The palm is the body of a humanoid's right hand. Origin: centre of the wrist flange; the fingers point to −z, the back of the hand to +y, the little finger lies at +x.

- Wrist: four M3 screws on a 31.5 mm circle (first at 45°), in pressed-in inserts 4 mm across and 6 mm long.
- Four fingers, 9.6 mm wide, at x −30, −10, 10 and 30, on a common 2 mm pin at y 0, z −94. A second 2 mm pin at y −4.6, z −89.4 anchors their links.
- An actuator for each finger, 10 × 10 × 42 mm, centred at y 5.7, from z −82 to −40. It pushes with 200 N, 300 N at the peak, and may not shift.
- Thumb pivot at x −27, y −10, z −20. Its 12 mm square servo lies below, z −33 to −59. The thumb itself holds one more actuator.
- Circuit board, 58 × 20 mm, at y 2, z −21, with leads to every actuator. The arm's 4 mm cable reaches it through the middle of the wrist flange.
- A back cover closes the hand from y 10.7.
- It grips 1 kg.
- 100 a year.

Five drives, a board and their leads must fit in the palm, and no mould could release all those pockets in one pull. Sintered PA12 needs no tool, so the palm is one printed body.

It is open at the back, on a plane at y = 10.7, so actuators and board drop in and the cover holds them. The pockets have 0.15 mm of play a side. Lengthwise they are 0.4 mm too long, and two small ribs at the finger end take that up; they crush to suit each actuator. The grip's thrust goes into the other end, so the ribs never carry it. They stand out 0.7 mm, so a 42 mm case crushes them by 0.3 mm. Ribs of just 0.4 mm would only touch it: in a pocket that is sintered 0.2 mm too long, the actuator could shift by as much, where these still crush by 0.1 mm.

Slots 10 mm wide guide the fingers at the knuckles. The pin holes are reamed to 1.95 mm, so the 2 mm pins sit tight while the fingers turn on them.

The corner beside the wrist is cut away for the thumb's swing, and narrow channels lead the thumb's two leads to the board. Shallow grooves across the gripping face help hold smooth things.

The model, in FreeCAD:

```python
"""Right palm. It is drawn as the left one, with x the other way, and mirrored at the end."""

import math
import FreeCAD as App
import Part
from FreeCAD import Vector

CLEAR = {2: 2.4, 2.5: 2.9, 3: 3.4, 4: 4.5, 5: 5.5, 6: 6.6}  # ISO 273 medium
COUNTERBORE = {2: 4.4, 2.5: 5.2, 3: 6.2, 4: 7.5, 5: 9.5}
PIN_SEAT = 1.95
PALM = [(-85, -41, 41, -10, 15, 4.5), (-70, -42, 42, -17, 17, 4.2), (-48, -43, 43, -22, 18, 4), (-28, -42, 42, -22, 18, 3.6), (-10, -35, 35, -22, 19, 2.8), (0, -26, 26, -22, 22, 2.3)]
HAND_PCD = 31.5  # ISO 9409-1-31.5 circle, with M3
KNUCKLE_Z = -94
FINGERS = {"index": (30, 44), "middle": (10, 54), "ring": (-10, 48), "little": (-30, 34)}  # across the palm, tip's length
CURL = 4.6
PUSHER, PUSHER_OFF, PUSHER_Z = (10, 42), 5.7, 12  # finger actuator: side and length, beside and behind the axis
PRINT_PLAY = 0.15  # a side, in sintered pockets
CRUSH, CRUSH_OUT, CRUSH_RIB, CRUSH_X = 0.4, 0.7, 1.6, 3.6  # a finger actuator's pocket is so much longer than its case; the two round ribs that take this up stand out so far, to be crushed; their diameter and place
PALM_SPLIT = PUSHER_OFF + PUSHER[0] / 2
HAND_BOARD, HAND_BOARD_Y, HAND_BOARD_Z = (58, 20), 2, -21
HAND_SOCKETS = {"little": -22, "ring": -14, "thumb bend": -6, "middle": 6, "thumb swing": 14, "index": 22}  # along its lower edge
PALM_SCREWS, BOARD_SCREW = [(20, -72), (-20, -72)], [(0, HAND_BOARD_Z)]
THUMB_AT = (27, -10, -20)
THUMB_SERVO = (12, 26, 13)
THUMB_LEAD_Z = -4
PLANES = {"x": App.Rotation(Vector(1, 1, 1), 120), "y": App.Rotation(Vector(1, 0, 0), 90), "z": App.Rotation()}


def spot(axis, point, along):
    """A point of the sketch across that axis, in space."""
    u, v = point
    return Vector(*{"x": (along, u, v), "y": (u, along, v), "z": (u, v, along)}[axis])


def polar(radius, angle, about=(0, 0)):
    return about[0] + radius * math.cos(math.radians(angle)), about[1] + radius * math.sin(math.radians(angle))


def circle(pcd, count):
    return [polar(pcd / 2, 180 / count + k * 360 / count) for k in range(count)]


def both(half):
    """A symmetric outline from its right half."""
    return half + [(-u, v) for u, v in half[::-1]]


def outline(corners, radius=0):
    """A face through corners (u, v) or (u, v, corner radius)."""
    points, ends, edges = [Vector(c[0], c[1], 0) for c in corners], [], []
    for k, (here, (_, _, *own)) in enumerate(zip(points, corners)):
        r = own[0] if own else radius
        back = (points[k - 1] - here).normalize()
        on = (points[(k + 1) % len(points)] - here).normalize()
        half = back.getAngle(on) / 2
        tangent = r / math.tan(half)
        middle = here + (back + on).normalize() * (r / math.sin(half) - r)
        ends.append((here + back * tangent, middle, here + on * tangent, r))
    for k, (start, middle, end, r) in enumerate(ends):
        edges.append(Part.LineSegment(ends[k - 1][2], start).toShape())
        if r:
            edges.append(Part.Arc(start, middle, end).toShape())
    return Part.Face(Part.Wire(edges))


def panel(u0, u1, v0, v1, radius=0):
    return outline([(u0, v0), (u1, v0), (u1, v1), (u0, v1)], radius)


def lever(a, da, b, db):
    """Two round ends and the tangents between them."""
    heading = math.degrees(math.atan2(b[1] - a[1], b[0] - a[0]))
    spread = math.degrees(math.acos((da - db) / 2 / math.dist(a, b)))
    near = [Vector(*polar(da / 2, heading + t, a), 0) for t in (spread, 180, -spread)]
    far = [Vector(*polar(db / 2, heading + t, b), 0) for t in (-spread, 0, spread)]
    edges = [Part.Arc(*near), Part.LineSegment(near[2], far[0]), Part.Arc(*far), Part.LineSegment(far[2], near[0])]
    return Part.Face(Part.Wire([e.toShape() for e in edges]))


def prism(axis, sketch, a, b):
    """Extrudes a face from a to b along the axis."""
    place = App.Placement(spot(axis, (0, 0), min(a, b)), PLANES[axis])
    return sketch.transformed(place.toMatrix()).extrude(spot(axis, (0, 0), abs(b - a)))


def cylinders(axis, points, d, a, b):
    return [Part.makeCylinder(d / 2, abs(b - a), spot(axis, p, min(a, b)), spot(axis, (0, 0), 1)) for p in points]


def screw_holes(axis, points, size, far, seat, mouth):
    """Clearance holes from far to the head's seat, counterbored from there to the mouth."""
    return cylinders(axis, points, CLEAR[size], far, seat) + cylinders(axis, points, COUNTERBORE[size], seat, mouth)


def spline(points, start, end):
    """A smooth cubic through the points, at parameters 0, 1, 2..., with the given derivatives at its ends."""
    last = len(points) - 1
    speeds = [start] + [Vector(0, 0, 0)] * (last - 1) + [end]
    for _ in range(50):  # settles on equal curvature at both sides of each point
        for k in range(1, last):
            speeds[k] = ((points[k + 1] - points[k - 1]) * 3 - speeds[k - 1] - speeds[k + 1]) * 0.25
    poles = [points[0], points[0] + start * (1 / 3)]
    for k in range(1, last):
        poles.append(points[k] * 2 - points[k + 1] + (speeds[k] * 2 + speeds[k + 1]) * (1 / 3))
    poles += [points[-1] - end * (1 / 3), points[-1]]
    curve = Part.BSplineCurve()
    curve.buildFromPolesMultsKnots(poles, [4] + [1] * (last - 1) + [4], [float(k) for k in range(last + 1)], False, 3)
    return curve.toShape()


def cross_section(z, x0, x1, y0, y1, fullness):
    """The outline at height z. Fullness 2 is an ellipse, 6 nearly square."""
    x, y, edges = (x0 + x1) / 2, (y0 + y1) / 2, []
    for deep in (y1 - y, y0 - y):
        turns = [k * math.pi / 400 for k in range(401)]
        rise = [math.sin(t) ** (2 / fullness) if 0 < k < 400 else 0 for k, t in enumerate(turns)]
        fine = [Vector(x + (x1 - x) * math.copysign(abs(math.cos(t)) ** (2 / fullness), math.cos(t)), y + deep * r, z) for t, r in zip(turns, rise)]
        run = [0]
        for a, b in zip(fine, fine[1:]):
            run.append(run[-1] + (b - a).Length)
        points = [fine[0]]
        for k in range(1, 12):
            s = run[-1] * k / 12
            i = sum(r <= s for r in run) - 1
            points.append(fine[i] + (fine[i + 1] - fine[i]) * ((s - run[i]) / (run[i + 1] - run[i])))
        points.append(fine[-1])
        way = Vector(0, math.copysign(run[-1] / 12, deep), 0)
        edges.append(spline(points, way, way * -1))
    return Part.Wire(edges)


def even(rows):
    """Rows at even steps, on curves that pass through the given ones and never overshoot them."""
    steps = [math.hypot(b[0] - a[0], max(abs(v - u) for u, v in zip(a[1:5], b[1:5]))) for a, b in zip(rows, rows[1:])]
    rates = [[(v - u) / h for u, v in zip(a, b)] for a, b, h in zip(rows, rows[1:], steps)]
    slopes = [rates[0], *([2 * p * q / (p + q) if p * q > 0 else 0 for p, q in zip(a, b)] for a, b in zip(rates, rates[1:])), rates[-1]]
    out, count = [], max(round(sum(steps) / 22), 12)
    for i in range(count):
        s, k = i * sum(steps) / (count - 1), 0
        while k < len(steps) - 1 and s > steps[k]:
            s, k = s - steps[k], k + 1
        t, h = s / steps[k], steps[k]
        out.append([(1 + 2 * t) * (1 - t) ** 2 * a + t * (1 - t) ** 2 * h * p + t * t * (3 - 2 * t) * b + t * t * (t - 1) * h * q
                    for a, b, p, q in zip(rows[k], rows[k + 1], slopes[k], slopes[k + 1])])
    return out


def body(rows, wall=0):
    """A smooth solid through the rows. With a wall: the room inside it, open below and above."""
    if wall:
        near = [(rows[max(k - 1, 0)], rows[min(k + 1, len(rows) - 1)]) for k in range(len(rows))]
        rows = [[r[0], *(r[i] + wall * math.hypot(1, (b[i] - a[i]) / (b[0] - a[0])) * (1 if i % 2 else -1) for i in range(1, 5)), r[5]] for r, (a, b) in zip(rows, near)]
        rows[0][0] -= wall / 2
        rows[-1][0] += wall / 2
    return Part.makeLoft([cross_section(*r) for r in even(rows)], True, False, False, 8)


def square(side, u=0, v=0, play=PRINT_PLAY):
    half = side / 2 + play
    return panel(u - half, u + half, v - half, v + half)


def make_left_palm():
    x, y, z = THUMB_AT
    side, length, below = THUMB_SERVO
    across, bend, swing = [at for at, _ in FINGERS.values()], HAND_SOCKETS["thumb bend"], HAND_SOCKETS["thumb swing"]
    wide, high = (size / 2 + PRINT_PLAY for size in HAND_BOARD)
    lead, nose = z + THUMB_LEAD_Z, KNUCKLE_Z + PUSHER_Z

    palm = body(PALM)
    palm = palm.fuse(prism("x", outline([(-8, -80), (-8, KNUCKLE_Z - 4, 5), (7, KNUCKLE_Z - 4, 5), (7, -80)]), -39, 39))  # knuckles
    palm = palm.cut(prism("x", panel(PALM_SPLIT, 40, -100, -10), -50, 50))
    palm = palm.cut([prism("y", panel(at - 5, at + 5, -110, KNUCKLE_Z + 9.5), -30, 30) for at in across])
    palm = palm.cut([prism("z", square(PUSHER[0], at, PUSHER_OFF + PRINT_PLAY), nose - CRUSH, nose + PUSHER[1]) for at in across])
    ribs = [(at + s * CRUSH_X, nose - CRUSH + CRUSH_OUT - CRUSH_RIB / 2) for at in across for s in (1, -1)]
    palm = palm.fuse(cylinders("y", ribs, CRUSH_RIB, PALM_SPLIT - PUSHER[0], PALM_SPLIT - 1))  # the grip's thrust goes into the other end
    palm = palm.cut([prism("z", panel(at - 2, at + 2, PUSHER_OFF - 2, 20), KNUCKLE_Z, -30) for at in across])  # for rod and lead

    board = prism("y", outline(both([(33, -37), (33, -31), (wide, -29), (wide, HAND_BOARD_Z + high)])), HAND_BOARD_Y, 20)  # for the board and its leads
    ways = [  # the ways of the thumb's two leads
        prism("y", outline([(bend - 1.5, -37), (bend - 1.5, lead + 1.5, 6), (x, lead + 1.5), (x, lead - 1.5), (bend + 1.5, lead - 1.5, 3), (bend + 1.5, -37)]), -5, 3),
        prism("z", panel(swing - 1.5, x, y - 1.5, 3), -37, -34.5),
    ]
    palm = palm.cut(board.fuse(ways).removeSplitter())
    palm = palm.cut(prism("z", panel(-7.5, 5, -5, 8, 1), HAND_BOARD_Z + high - 1, 0))  # the arm's cable comes in here

    palm = palm.cut(prism("z", outline([(x - 11, 0, 6), (60, 0), (60, -40), (x - 11, -40)]), z - below, 1))  # the thumb's root swings here
    palm = palm.cut(prism("z", square(side, x, y + PRINT_PLAY), z - below - length, z - below))
    for hole in screw_holes("y", [(x, z - below - length / 2)], 2, y - side / 2, y - side / 2 - 2, -40):
        palm = palm.cut(hole)
    palm = palm.cut(cylinders("x", [(0, KNUCKLE_Z), (-CURL, KNUCKLE_Z + CURL)], PIN_SEAT, -50, 50))
    palm = palm.cut(cylinders("z", circle(HAND_PCD, 4), 4, -8, 0))
    palm = palm.cut(cylinders("y", PALM_SCREWS, 1.8, PALM_SPLIT - 5.5, PALM_SPLIT))
    palm = palm.cut(cylinders("y", BOARD_SCREW, 1.8, HAND_BOARD_Y - 6.5, HAND_BOARD_Y))
    palm = palm.cut(prism("y", lever((-8, -6), 2.5, (-8, -27), 2.5), -40, -19.5))  # the crease between the palm's two pads

    # grip ribs
    inside = body(PALM, 0.7)
    return palm.cut([prism("y", panel(-30, 12, h, h + 1.2), -40, -5).cut(inside) for h in range(-76, -45, 6)])


piece = make_left_palm()

result = piece.mirror(Vector(0, 0, 0), Vector(1, 0, 0))
Part.show(result)
```
